Please draw the toothed half of a full-stroke ratchet for a crimping tool. It rides on the moving lever. Coordinates are from the pivot with the tool shut, x towards the dies.

It is held by two 3 mm rivets at (−73, −12.8) and (−94, −12.8), between lever cheeks 8 mm apart that the rivets should draw tight. It works against a pawl pivoted on the other handle at (−93.2, 6.8), whose nose reaches 6.2 mm and points at the tool's pivot when free. The lever turns 12° clockwise to shut.

The pawl must hold over at least the last 3.2°, then come free about 0.1° before the end and centre itself. Above, the other handle's back begins at y = 18.5. A jam puts 37.5 N·m on the lever while the pawl holds. One goes in each tool, 50,000 a year.

Fine teeth, holes and bosses in one piece suit sintering, so it is sintered steel, hardened, with nothing cut afterwards.

Six teeth at 0.8° pitch span 4°, against the 3.2° asked. Their rounded tips lie on a radius of about 88.8 mm. The nose reaches in to about 87.2 mm, so it can't swing back through them. The last tooth, at 173.1°, is placed to pass the nose just before the end. Below it the edge falls back into a relief where the pawl can centre itself.

Across the teeth, the jam load is 37.5 N·m / 88.8 mm ≈ 420 N. On a tooth base of about 1.2 × 2.5 mm that is 140 MPa in shear. Teeth are about 0.6 mm deep, with 0.15 mm radii for the sintering die.

The arm's neck is sized for that jam. The pawl pushes along the line from its pivot to its nose, which with the nose down between two teeth passes only about 52 mm from the tool's pivot, so its whole push is at least 37.5 N·m / 52 mm ≈ 720 N. On the first tooth this bends the neck, 8 mm wide at y = 6, with about 8.2 N·m: 8200 / (2.5 × 8² / 6) ≈ 310 MPa. Hardened sintered steel can break from about 600 MPa, and a neck of 4.9 mm would see about 770 MPa.

The plate is 2.5 mm thick. Two hubs, 6.2 mm across and 7.9 mm long, fill the space between the cheeks, so the rivets can pull them tight. The arm tops out at about y = 17.6, under the other handle's back.

The model, in CadQuery:

```python
"""Sector."""

from math import cos, radians, sin, tan
import cadquery as cq

PLATE = 2.5  # thickness of the toothed plate


def polar(radius, angle, centre=(0, 0)):
    return centre[0] + radius * cos(radians(angle)), centre[1] + radius * sin(radians(angle))


RIVET_HOLE = 3.1
SECTOR_RIVETS = [(-73, -12.8), (-94, -12.8)]
SHEET = 2
HALF = 6
INSIDE = HALF - SHEET
ROOT_R = 0.5
TEETH, TOOTH_R, TOOTH_DEPTH, LAST_TOOTH, TOOTH_STEP, FLANK, TIP_R = 6, 88.9, 0.85, 173.1, 0.8, 0.12, 0.15
SAW = [(*polar(radius, LAST_TOOTH - k * TOOTH_STEP + past), TIP_R) for k in range(TEETH) for radius, past in ((TOOTH_R - TOOTH_DEPTH, FLANK), (TOOTH_R, 0))]
# The arm's neck is 8 wide at y = 6, to bear a jam on the first tooth
SECTOR = [(-98.6, -8.2, 4.5), (-98.6, -17.4, 4.5), (-68.4, -17.4, 4.5), (-68.4, -8.2, 4.5), (-76.1, -8.2, 1), (-76.4, -6, 10), (-78.2, 3, 20), (-79.2, 15, 2), (-86.3, 17.7, 0.8),
          *SAW[:0:-1], (-86.3, 9.6, 1), (-86.5, 5.3, 2), (-89, 3.2, 2), (-90.5, -2.5, 8), (-93.6, -8.2, 0.5)]
HUB_D, HUB_W = 6.2, 2 * INSIDE - 0.1  # the sector's hubs, on which its rivets draw the cheeks tight


def outline(corners):
    """A closed polyline through the corners (x, y, radius), each rounded to its radius."""
    points = [cq.Vector(x, y) for x, y, _ in corners]
    arcs = []
    for i, (_, _, radius) in enumerate(corners):
        corner = points[i]
        back = (points[i - 1] - corner).normalized()
        ahead = (points[(i + 1) % len(points)] - corner).normalized()
        half = back.getAngle(ahead) / 2
        reach = radius / tan(half)
        middle = corner + (back + ahead).normalized() * (radius / sin(half) - radius)
        arcs.append([(p.x, p.y) for p in (corner + back * reach, middle, corner + ahead * reach)])

    sketch = cq.Workplane("XY").moveTo(*arcs[-1][2])
    for start, middle, end in arcs:
        sketch = sketch.lineTo(*start).threePointArc(middle, end)
    return sketch.close()


sector = outline(SECTOR).extrude(PLATE / 2, both=True)
hubs = cq.Workplane("XY").pushPoints(SECTOR_RIVETS).circle(HUB_D / 2).extrude(HUB_W / 2, both=True)
holes = cq.Workplane("XY").pushPoints(SECTOR_RIVETS).circle(RIVET_HOLE / 2).extrude(HUB_W, both=True)
sector = sector.union(hubs).cut(holes)
sector = (
    sector.edges("%CIRCLE")
    .filter(lambda e: abs(e.radius() - HUB_D / 2) < 0.01 and abs(e.Center().z) < PLATE)
    .fillet(ROOT_R)
)

result = sector
```
